- Task: cover the encoder at the back of a hollow robot joint drive and keep the central cable tube in place.
- Datum: the drive's mounting face, z = 0; the cap lies on the negative side, angles as seen from the load side.
- Brake body: shoulder at z = −38 with a 107 mm register behind it, 2 mm long. M3 screws on a 114 mm circle at 0°, 120° and 240° run through it.
- Spinning shaft: ends at z = −48, bore 34 mm. Nothing may touch it.
- Cable tube: pushed in from the load side once the cap is on, held at its far end only, turning slowly with the joint, 31 mm outside where it passes the cap. Cables pull it sideways.
- Three sockets face the rear, centred 47.5 mm from the axis: 9.5 × 18 mm at −40°, 6 × 8 mm at −7°, 7.5 × 13 mm at 52° (radial × tangential).
- The drive goes into its casting cap first, through a 121 mm bore that ends short of the cap's place.
- Dry side of the drive, some dust. 1,000 a year.

The cap has to centre the tube on the shaft's axis, so its register and its guide bore are turned together in 6061. The guide bore is 31.6 mm and leaves the tube 0.3 mm on each side. The tube has about 1.5 mm to the shaft at that end, so it rests on the cap long before it can rub on the spinning steel.

The cup is 120 mm across, which passes through the 121 mm bore, and 12.5 mm long. Its floor is 2 mm thick and stays 0.5 mm clear of the shaft's end. The wall is 6.5 mm thick because the three M3 screws pass lengthwise through it in 3.4 mm holes.

Three windows are milled in the floor, each 0.5 mm larger all round than its socket. Plugs can therefore be changed without taking the cap off the encoder. The tube enters the guide bore from the inside; with a sharp edge there, a tube that lies against the shaft would catch by 1.2 mm. That edge therefore has a chamfer 1.5 mm wide and 0.8 mm deep, which opens it to 34.6 mm, 0.3 mm beyond the shaft's bore all round, and leaves 0.7 mm of straight bore.

CAD program (CadQuery, mm):

```python
"""Large rear cap."""

import cadquery as cq

LEAD_IN = 0.5
CLEARANCE = 3.4  # for M3
BODY_D, STATOR_D = 121, 107
STACK = 16
BORE = 34
BRAKE = 18
PLUG_R = 47.5
FLANGE, GEAR = 8, 38
PILOT = 2  # depth of the registers
END_TURNS = 3
MOTOR_PLUG_ANGLE, BRAKE_PLUG_ANGLE, ENCODER_PLUG_ANGLE = -40, -7, 52

out = FLANGE + GEAR  # output face
web = FLANGE - 4
iron = web - 1 - END_TURNS - STACK
frame_end = iron - END_TURNS - 1 - PILOT
brake_end = frame_end - BRAKE
board_seat = brake_end - 1.5
rear = board_seat - 9
guard_r = BORE / 2 - 0.5 - round((out - rear) * 0.01, 1)  # at its tip
cap_pcd = (BODY_D + STATOR_D) / 2

# Angle, radial and tangential size of the motor, brake and encoder sockets.
plug_windows = [(MOTOR_PLUG_ANGLE, 9.5, 18), (BRAKE_PLUG_ANGLE, 6, 8), (ENCODER_PLUG_ANGLE, 7.5, 13)]

# Its bore guides the guard tube's tip, so that the cables cannot press the tube on the spinning shaft.
outer, inner, mouth, guide = BODY_D / 2 - 0.5, STATOR_D / 2, brake_end + PILOT, guard_r + 0.3
entry = BORE / 2 + 0.3  # wider than the shaft's bore, so that a tube that lies against the shaft is led in
outside = [(outer - LEAD_IN, rear), (outer, rear + LEAD_IN), (outer, mouth)]
inside = [
    (guide + LEAD_IN, rear),
    (guide, rear + LEAD_IN),
    (guide, rear + 1.2),
    (entry, rear + 2),
    (inner, rear + 2),
    (inner, mouth - LEAD_IN),
    (inner + LEAD_IN, mouth),
]

cap = cq.Workplane("XZ").polyline(outside + inside[::-1]).close().revolve(360, (0, 0), (0, 1))

for angle, radial, across in plug_windows:
    window = (
        cq.Workplane("XY")
        .box(radial + 1, across + 1, 2, centered=(True, True, False))
        .edges("|Z")
        .fillet(2.5)
        .translate((PLUG_R, 0, rear))
        .rotate((0, 0, 0), (0, 0, 1), angle)
    )
    cap = cap.cut(window)

screw_holes = (
    cq.Workplane("XY", origin=(0, 0, rear))
    .polarArray(cap_pcd / 2, 0, 360, 3)
    .circle(CLEARANCE / 2)
    .extrude(frame_end - rear)
)
cap = cap.cut(screw_holes)

result = cap
```
